Each arm of our spraying drone leaves the centre body through a round collar, split along its middle between two decks. Design the screw cap that closes this collar and squeezes a rubber ring round the arm.

All stations are along the arm from the machine's centre. The body's face is at 150 mm and the collar ends at 163.5 mm. It carries an external trapezoidal thread, 44 mm across, 3 mm pitch, 1 mm deep, two turns from 153.5 mm. The arm is a 35 mm tube. The ring is 41.4 × 34.2 mm and 2 mm thick, to be squeezed to 1.7 mm.

A cover skin stands at 162 to 164 mm, with a notch over the cap, arched at 26.5 mm radius and open below. Please hide the arch's edge from outside.

The cap is tightened by bare or gloved hand, and sees spray, fertiliser and washing. Quantity: 12,000 a year.

Twelve thousand a year pays for a mould, and glass-filled nylon is stiff enough for a coarse hand-tightened thread. The thread itself is cut on a lathe, so the mould needs no unscrewing core.

The cap runs from 151 to 168 mm. Its inner seat lies at 165.2 mm, 1.7 mm beyond the collar's end, which is the squeezed height of the ring. Behind the thread a relief lets the tool run out; the wall there is about 2.4 mm.

The body is about 49 mm across, and thirty small ribs bring it to 51.6 mm, inside the 53 mm notch. The 58 mm flange starts at the seat, just outside the skin, and covers the arch's edge by 2.5 mm. Its rim is smooth and only 2.8 mm wide, too little for a wet glove to turn, so the cap is tightened by its ribs before the cover goes on. To tighten it again later, take the cover off first. The end opening is 37.6 mm, which clears the arm by 1.3 mm all round.

The part in build123d (millimetres):

```python
"""Root cap. Axis z, from the arm's station CAP_START outward."""

import collections
import math
from copy import deepcopy
from build123d import *

Screw = collections.namedtuple("Screw", "d depth pitch start turns play", defaults=[0.15])  # a coarse trapezoidal thread; start is the station of its first ridge
FLANK_ANGLE, RELIEF_LAND = 15, 0.3
DRAFT = 0.6  # mouldings
LEAN = math.tan(math.radians(DRAFT))
COLLAR_END = 163.5
ROOT_THREAD = Screw(d=44, depth=1, pitch=3, start=153.5, turns=2)
CAP_D, CAP_FLANGE, CAP_START, CAP_END = 50, 58, 151, 168
SEAL_GAP = 1.7
Z = Vector(0, 0, 1)
ADD = Mode.ADD
CUT = Mode.SUBTRACT


def polygon(points, plane=Plane.XY, r=0):
    with BuildSketch(plane) as sketch:
        Polygon(*points, align=None)
        if r:
            fillet(sketch.vertices(), r)
    return sketch.sketch


def oblong(u0, u1, v0, v1, plane=Plane.XY, r=0):
    (u0, u1), (v0, v1) = sorted((u0, u1)), sorted((v0, v1))
    return polygon([(u0, v0), (u1, v0), (u1, v1), (u0, v1)], plane, r)


def facing(at, way):
    return Plane(origin=at, z_dir=way)


def turn(profile, plane=Plane.XY, mode=ADD):
    """Revolves (radius, height) points about the plane's normal."""
    section = polygon(profile, Plane(plane.origin, x_dir=plane.x_dir, z_dir=-plane.y_dir))
    revolve(section, Axis(plane.origin, plane.z_dir), mode=mode)


def boss(d, places, way, length, lean=0.0, mode=ADD):
    """Round bosses or pins, d across at each place and narrowing by lean along the way."""
    with Locations(*[facing(at, way) for at in places]):
        foot = (Align.CENTER, Align.CENTER, Align.MIN)
        if lean:
            Cone(d / 2, d / 2 - lean * length, length, align=foot, mode=mode)
        else:
            Cylinder(d / 2, length, align=foot, mode=mode)


def ribs(lines, z0, z1, t, taper=DRAFT):
    with BuildPart(mode=Mode.PRIVATE) as net:
        feet = []
        for a, b in lines:
            run = Vector(b) - Vector(a)
            feet.append(oblong(0, run.length, -t / 2, t / 2, Plane(Vector(a) + Z * z0, x_dir=run, z_dir=Z)).face())
        extrude(feet, z1 - z0, taper=taper)
    return net.part


def spun(point, angle):
    return tuple(Vector(point).rotate(Axis.Z, angle))[:2]


def core_r(screw):
    return screw.d / 2 - screw.depth


def ridge_width(screw, r, play=0):
    """Along the axis, at a radius; with play it is the nut's groove."""
    return screw.pitch / 2 - 0.1 + 1.5 * play - 2 * (r - screw.d / 2 + screw.depth / 2) * math.tan(math.radians(FLANK_ANGLE))


def ridges(screw, halves, play=0):
    """The ridge about z, one solid for each half turn; the first starts at +x."""
    foot, crest = core_r(screw) - 0.3, screw.d / 2 + play
    corners = [(r, side * ridge_width(screw, r, play) / 2) for r, side in ((foot, -1), (crest, -1), (crest, 1), (foot, 1))]
    advance = lambda angle: Pos(0, 0, screw.pitch * angle / 360) * Rot(0, 0, angle)
    with BuildPart(mode=Mode.PRIVATE) as coil:
        loft([polygon(corners, Plane(advance(angle) * Plane.XZ.location)) for angle in range(0, 181, 15)])
    return [Pos(0, 0, screw.start) * advance(180 * k) * deepcopy(coil.part) for k in halves]


def cut_nut(screw, relief, shift=0):
    """Bore, relief and groove of a nut whose origin lies at the station shift."""
    start, end = (z - shift for z in relief)
    boss(2 * (core_r(screw) + screw.play), [(0, 0, 0)], Z, start, mode=CUT)
    boss(screw.d + 2 * screw.play + 0.2, [(0, 0, start)], Z, end - start, mode=CUT)
    first, last = (math.floor(2 * (z + shift - screw.start) / screw.pitch) for z in (-screw.pitch / 2, start + screw.pitch / 2))
    for coil in ridges(screw, range(first, last + 1), screw.play):
        add(Pos(0, 0, -shift) * coil, mode=CUT)


CAP_SEAT = COLLAR_END + SEAL_GAP - CAP_START
ROOT_RELIEF = (CAP_START + CAP_SEAT - 5.5, CAP_START + CAP_SEAT - RELIEF_LAND)
threaded = True

length, seat, cored = CAP_END - CAP_START, CAP_SEAT, core_r(ROOT_THREAD) - 0.1
with BuildPart() as cap:
    turn([(cored, 0), (CAP_D / 2 - 0.5, 0), (CAP_D / 2 - 0.3, seat), (CAP_FLANGE / 2, seat), (CAP_FLANGE / 2 - 0.03, length - 0.8),
          (CAP_FLANGE / 2 - 0.8, length), (18.8, length), (18.8, seat), (cored - seat * LEAN, seat)])
    add(ribs([(spun((CAP_D / 2 - 1.5, 0), a), spun((CAP_D / 2 + 0.8, 0), a)) for a in range(0, 360, 12)], seat, 0.5, 2.4))
    if threaded:
        cut_nut(ROOT_THREAD, ROOT_RELIEF, CAP_START)  # cut, not moulded

result = cap.part
```
